Two of these parts hold the bumper at each end of an indoor vehicle. Take as datum the end edge of the steel floor plate, on its underside; measure outward and down.

1. Join permanently to the floor plate's underside, which runs inward from the datum.
2. Support the bumper's level 3 mm shelf, whose underside is 82 mm down. Two countersunk M4 × 12 screws come from above, 92 and 114 mm out.
3. Pass beneath an end wall 76 to 78 mm out, whose lower edge is 77 mm down.
4. Stay within 140 mm outward, short of the bumper's skin.
5. Sideways there are 50 mm between a sensor tongue and a swivelling castor.
6. Take 300 N pushed inward, 138 mm down, when the bumper meets an obstacle.

The yearly need is 240.

A flat plate on edge does this without bends. It drops from the floor plate, passes 5 mm under the end wall and runs level beneath the shelf, ending 125 mm out.

The M4 threads set the thickness: tapped into the top edge of 12 mm plate, they keep 4 mm of metal on each side. Threads 11 mm deep take the 9 mm of screw that passes the shelf.

The level arm is 26 mm deep. The push acts 43 mm below its middle, so it sees 300 × 43 / (12 × 26² / 6) = 10 MPa. The sloping part widens from 28 to 56 mm toward its root, where the moment is greatest, and meets the floor plate over 54 mm of weld.

S235 suits laser cutting and welding. The top edge is tapped in the welded frame.

The model, in CadQuery:

```python
"""Bumper bracket."""

import cadquery as cq

PITCH = {2: 0.4, 2.5: 0.45, 3: 0.5, 4: 0.7, 5: 0.8, 6: 1, 8: 1.25, 10: 1.5, 12: 1.75, 16: 2}
WAIST_Z = 200
FLOOR = dict(z=WAIST_Z - 6, x=524)
BUMPER = dict(t=3, top=115)
BRACKET = dict(t=12, root=(470, 164), knee=590, end=649, deep=26, screws=(616, 638), thread=11)  # carries the bumper from the floor plate


def tap(body, plane, places, m, depth):
    """Blind threads; the drill goes two pitches further."""
    return (
        body.copyWorkplane(plane)
        .pushPoints(places)
        .hole(m, depth)
        .pushPoints(places)
        .hole(m - PITCH[m], depth + 2 * PITCH[m])
    )


def make_bumper_bracket():
    """It reaches from the floor plate under the end wall. x runs outward from the vehicle's middle, y up from the ground; the brief's datum lies at x = 524, y = 194."""
    (x, low), top = BRACKET["root"], BUMPER["top"] - BUMPER["t"]
    t, knee, end = BRACKET["t"], BRACKET["knee"], BRACKET["end"]
    bottom = top - BRACKET["deep"]

    def corner(px, py):
        return cq.selectors.NearestToPointSelector((px, py, t / 2))

    bracket = (
        cq.Workplane("XY")
        .polyline([
            (x, low),
            (knee - 12, bottom),
            (end, bottom),
            (end, top),
            (knee, top),
            (FLOOR["x"], FLOOR["z"]),
            (x, FLOOR["z"]),
        ])
        .close()
        .extrude(t)
        .edges(corner(x, low)).fillet(4)
        .edges(corner(knee - 12, bottom)).fillet(15)
        .edges(corner(end, bottom)).fillet(6)
        .edges(corner(knee, top)).fillet(5)
        .edges(corner(end, top)).chamfer(2)
    )
    screw_face = cq.Workplane("ZX", origin=(0, top, t / 2))
    return tap(bracket, screw_face, [(0, sx) for sx in BRACKET["screws"]], 4, BRACKET["thread"])


result = make_bumper_bracket()
```
